Two small plastic gears of a servo turn freely on one fixed upright shaft, which is the part wanted here, 200,000 a year. It stands in a blind plastic seat at the bottom and enters another at the top, with 9.6 mm between the two seat floors and 7.4 mm between the places where they support it. At stall the gears load it sideways with up to 27 N, centred 2 mm below the upper support. Seats and bores will be made to suit the shaft, but the smaller gear's root circle is 1.86 mm across and must keep at least 0.45 mm of wall.

Bending decides the diameter. Taken as a beam on two supports, the moment is 27 × 2 × 5.4 / 7.4 = 39 N·mm. At 0.8 mm across that gives 39 / (π × 0.8³ / 32) = 780 MPa, which calls for a hardened steel. A 0.7 mm pin would bend 1.7 times as far and let the gears move apart. A thicker pin would take wall from the smaller gear for strength that isn't needed.

The length is 9.5 mm, 0.1 mm short of the room, so the top seat never bears on the pin's end.

Wire is cut to length, hardened and ground, which also gives the plastic gears a smooth surface to run on. Both ends have a 0.1 mm chamfer so that the pin enters its press seat without shaving the plastic, and can go in either way up.

The model, in CadQuery:

```python
"""Main pin."""

import cadquery as cq

MAIN_PIN_D = 0.8
MAIN_PIN_L = 9.5
PIN_CHAMFER = 0.1

result = (
    cq.Workplane("XY")
    .circle(MAIN_PIN_D / 2)
    .extrude(MAIN_PIN_L)
    .edges("%CIRCLE")
    .chamfer(PIN_CHAMFER)
)
```
